Design the hollow spindle on which a robot's forearm rolls ±150°. All distances run back from its front face.

- Forearm tube: its 110 mm recess, 3 deep, centres on the front end. It must always go back at the same angle.
- Front lip seal, 110 bore: 8 to 20.
- Crossed roller bearing, 100 × 140 × 16: 25 to 41.
- Drive wheel: its skirt slides over the 100 mm diameter and must clamp the bearing's inner ring. The front of its web is at 62.
- Rear lip seal, 75 bore: 79.5 to 87.5, entered blind.
- A fixed drum of 68 bore starts at 92. Cables roll through both, so the bores must match.

Peak torque is 80 N m, static bending 90 N m. Grease inside, welding dust outside.

The neighbours set a stepped tube: 110 mm to the bearing, 100 mm under the bearing and wheel, 75 mm at the tail. I turn it from C45 tube with a 68 mm bore. Welding dust under a lip would groove soft C45, so both seal tracks are induction hardened to 55 HRC, 1 mm deep, before the threads are drilled. Then I grind the bearing seat and both seal tracks.

The 100 mm step ends at 61.7 mm, 0.3 short of the wheel's web. The wheel's screws therefore pull its skirt onto the bearing and not onto the spindle. They go into eight M5 threads on an 88 mm circle, in the thick part of the wall.

Twelve M5 threads on 100 mm hold the forearm. At 80 N m they share 1.6 kN of shear, which friction carries. A 6 mm pin hole fixes the angle.

The tail's wall is only 3.5 mm, but it carries nothing except a seal. It ends at 90 mm, 2 clear of the drum, in a ground cone down to 70.7 mm that opens the blind seal's lip.

The part in CadQuery (millimetres):

```python
"""Roll spindle."""

import cadquery as cq

PITCH = {3: 0.5, 4: 0.7, 5: 0.8, 6: 1.0, 8: 1.25, 10: 1.5, 12: 1.75, 16: 2.0}
TIGHT = 0.01
CLOSE = 0.02  # comes off the diameter of a ground spigot
LINK_DOWEL_D, LINK_DOWEL_WIDTH = 6, 16
SEAL_NOSE, SEAL_RAMP = {50: 46.4, 55: 51.3, 75: 70.7}, 4  # DIN 3760: a shaft enters the lip at this diameter, on a ground cone of that length
ROLL_SEAT = -167
ROLL_OUTPUT = -208
ROLL_TEETH = -146
ROLL_BEARING_BORE, ROLL_BEARING_WIDTH = 100, 16  # a crossed roller ring RB 10016
ROLL_FRONT_SEAL_BORE, ROLL_REAR_SEAL_BORE = 110, 75
ROLL_BORE = 68
ROLL_OUTPUT_CIRCLE = 100
ROLL_GEAR_CIRCLE = 88
ROLL_SCREWS = 12
CAP_GAP = 0.3

ROLL_RING_TO, ROLL_TEETH_FROM = ROLL_SEAT - ROLL_OUTPUT, ROLL_TEETH - ROLL_OUTPUT
ROLL_RING_FROM = ROLL_RING_TO - ROLL_BEARING_WIDTH
ROLL_SHOULDER = ROLL_TEETH_FROM - CAP_GAP
ROLL_SPINDLE_LENGTH = 90


def taps(z, circle, count, start, d, depth):
    """Tapped holes with their core holes, from height z; a negative depth goes down."""
    run_out = 2 * PITCH[d] if depth > 0 else -2 * PITCH[d]
    holes = cq.Workplane("XY", origin=(0, 0, z)).polarArray(circle / 2, start, 360, count)
    threads = holes.circle(d / 2).extrude(depth)
    cores = holes.circle((d - PITCH[d]) / 2).extrude(depth + run_out)
    return threads.union(cores)


front = (ROLL_FRONT_SEAL_BORE - CLOSE) / 2
seat = (ROLL_BEARING_BORE - TIGHT) / 2
rear = ROLL_REAR_SEAL_BORE / 2
bore = ROLL_BORE / 2

spindle = (
    cq.Workplane("XZ")
    .polyline([
        (front - 1, 0),
        (front, 1),
        (front, ROLL_RING_FROM),
        (seat, ROLL_RING_FROM),
        (seat, ROLL_SHOULDER),
        (rear, ROLL_SHOULDER),
        # the cone that leads a lip seal on
        (rear, ROLL_SPINDLE_LENGTH - SEAL_RAMP),
        (SEAL_NOSE[ROLL_REAR_SEAL_BORE] / 2, ROLL_SPINDLE_LENGTH),
        # the bore, with a lead-in at both mouths
        (bore + 0.5, ROLL_SPINDLE_LENGTH),
        (bore, ROLL_SPINDLE_LENGTH - 0.5),
        (bore, 0.5),
        (bore + 0.5, 0),
    ])
    .close()
    .revolve(360, (0, 0, 0), (0, 1, 0))
)

dowel_hole = (
    cq.Workplane("XY")
    .center(-ROLL_GEAR_CIRCLE / 2, 0)
    .circle(LINK_DOWEL_D / 2)
    .extrude(LINK_DOWEL_WIDTH / 2 + 0.5)
)

result = (
    spindle
    .cut(taps(0, ROLL_OUTPUT_CIRCLE, ROLL_SCREWS, 15, 5, 11))
    .cut(dowel_hole)
    .cut(taps(ROLL_SHOULDER, ROLL_GEAR_CIRCLE, 8, 0, 5, -10))
)
```
